Design the left wall of a dresser drawer. One design serves nine drawers of two widths: 45,000 a year.

Measure x back from the drawer front's rear face, and height from the wall's lower edge.

- The front has 6 mm dowel holes at heights 42, 90 and 138, on the wall's mid-thickness. Its 30 mm dowels stand out 20 mm.
- The drawer's bottom is 4 mm thick, underside at height 12, and reaches 5.5 mm into the wall.
- The drawer's back is 12 mm thick, centred at x = 391, and reaches 4 mm into the wall.
- A slide's runner screws to the outer face at x = 53, 202 and 351, height 85. The 3.5 mm screws enter 8 mm.
- An interlock strip screws there too, at x = 130, 258 and 386, height 138. The 3 mm screws enter 8 mm.
- The case's rear panel is at x = 425. In one of the drawers, a tray passes above at height 180.
- Load: half of 200 N of clothes, plus 133 N down at the middle of the 15 mm front, with the drawer 295 mm out. The slide's mouth is at x = 2 when shut.

With the drawer out, the wall hangs from the mouth of its slide. The front load gives 133 N × 304 mm and the clothes outside the case about 77 N × 148 mm, 52,000 N·mm in all. A 12 × 170 mm section has 57,800 mm³, so the stress is about 0.9 MPa. Coated MDF is enough.

The wall is sawn to 405 × 170 mm. The bottom's groove is 4.4 mm wide and 6 mm deep, half the thickness, and runs right through so that it can be cut in one pass. The back's housing is 12.4 mm wide and 4 mm deep.

Three 6 × 21 mm dowel holes go into the front end. The outer face has 9 mm deep pilots, 2.5 mm for the runner and 2 mm for the interlock strip. The rearmost strip pilot breaks 1 mm into the housing, where the drawer's back covers it.

The model, in CadQuery:

```python
"""Left drawer side. With dowel holes for the front, a groove for the bottom and a housing for the back

Drawn lying flat: x runs back from the front, y is the height, and the inner face is at z = 0.
"""

import cadquery as cq

WALL = 12
FLOOR = 4
PLAY = 0.4
BOX_DOWEL_EDGE = (6, 21)
BOX_PILOT = (2.5, 9)
SMALL_PILOT = (2, 15)
SETBACK = 2
SLIDE_L = 400
RUNNER_HOLES = (51, SLIDE_L / 2, SLIDE_L - 51)
BOX_L = 405
BOX_H = 170
BACK_Y = 391
BOX_DOWELS = (42, 90, 138)
GROOVE_W = FLOOR + PLAY
GROOVE = 6
LIP = 12
DADO = 4
CATCH_Z = 45
CATCH_H = 16
CATCH_HOLES = (128, 256, 384)

front_edge = cq.Workplane("YZ", origin=(0, 0, -WALL / 2))
outer_face = cq.Workplane("XY", origin=(0, 0, -WALL))

side = (
    cq.Workplane("XY")
    .rect(BOX_L, BOX_H, centered=False)
    .extrude(-WALL)
    .moveTo(0, LIP + GROOVE_W / 2)
    .rect(2 * BOX_L, GROOVE_W)
    .cutBlind(-GROOVE)
    .moveTo(BACK_Y, BOX_H / 2)
    .rect(WALL + PLAY, BOX_H)
    .cutBlind(-DADO)
)

side = (
    side.copyWorkplane(front_edge)
    .pushPoints([(z, 0) for z in BOX_DOWELS])
    .circle(BOX_DOWEL_EDGE[0] / 2)
    .cutBlind(BOX_DOWEL_EDGE[1])
)

side = (
    side.copyWorkplane(outer_face)
    .pushPoints([(SETBACK + y, BOX_H / 2) for y in RUNNER_HOLES])
    .circle(BOX_PILOT[0] / 2)
    .cutBlind(BOX_PILOT[1])
    .pushPoints([(SETBACK + y, (BOX_H + CATCH_H) / 2 + CATCH_Z) for y in CATCH_HOLES])
    .circle(SMALL_PILOT[0] / 2)
    .cutBlind(BOX_PILOT[1])
)

result = side
```
